The connector plate on the back of a robot's base has to keep out coolant splash and dust (IP54). Design the seal between the plate and the cast box behind it.

Take the centre of the box's opening as datum. The opening is 114 mm square with 8 mm corners. The plate is 142 mm square with 6 mm corners, and the box's milled face is larger than the plate. Four M5 screws sit at (±63, ±63). Each passes through a steel washer, 10 mm across and 1 mm thick, that lies between plate and box, so the closed gap is always 1 mm. The plate comes off now and then to change a battery. 1,500 a year.

The washers carry the screw force, so the seal only has to fill a fixed 1 mm gap. Soft foam does that with little pressure, and it follows a cast box's face. I make it 1.5 mm thick, which the gap squeezes by a third. At that squeeze open cells would still soak up coolant and pass it into the box, so the sheet must be closed-cell foam, and of nitrile rubber, which stands the oil in coolant.

The outline follows the plate and the window follows the opening. That leaves a land 14 mm wide all round. The four holes are 10 mm, so the foam closes round the washers and never lies under them. At least 3 mm of foam remains between each hole and the outer edge.

A flat shape with one outline, one window and four holes is die cut from sheet in a single stroke.

The model, in build123d:

```python
"""Plate gasket."""

from collections import namedtuple
from build123d import *

X = Vector(1, 0, 0)
Y = Vector(0, 1, 0)
Holes = namedtuple("Holes", "plane points d depth kind", defaults=["drilled"])  # they go in against the plane's normal
Turned = namedtuple("Turned", "outside inside start cone", defaults=[(), 0, None])  # (diameter, up to z) from z = start; cone: length and depth of a long lead-in at the top


def facing(way, x=0, y=0, z=0):
    """The plane through a point that looks along an axis."""
    return Plane((x, y, z), x_dir=Y if abs(way.X) > 0.99 else X, z_dir=way)


def grid(a, b):
    return [(i * a / 2, j * b / 2) for i, j in ((1, 1), (-1, 1), (-1, -1), (1, -1))]


def tapped(plane, points, size, depth):
    return Holes(plane, points, size, depth, "tapped")


BOX_X = -215
BOX_Z = 92
BOX_WINDOW = 114
BOX_TAPS = tapped(facing(-X, BOX_X, 0, BOX_Z), grid(126, 126), 5, 12)
PLATE = 142
GASKET_T, GASKET_GAP = 1.5, 1  # foam; a washer round each screw sets the gap
WASHERS = {4: Turned([(9, 0.8)], [(4.3, 0.8)]), 5: Turned([(10, GASKET_GAP)], [(5.3, GASKET_GAP)])}  # ISO 7089

with BuildPart() as part:
    with BuildSketch():
        RectangleRounded(PLATE, PLATE, 6)
        RectangleRounded(BOX_WINDOW, BOX_WINDOW, 8, mode=Mode.SUBTRACT)
        with Locations(*BOX_TAPS.points):
            Circle(WASHERS[5].outside[0][0] / 2, mode=Mode.SUBTRACT)
    extrude(amount=GASKET_T)

result = part.part
```
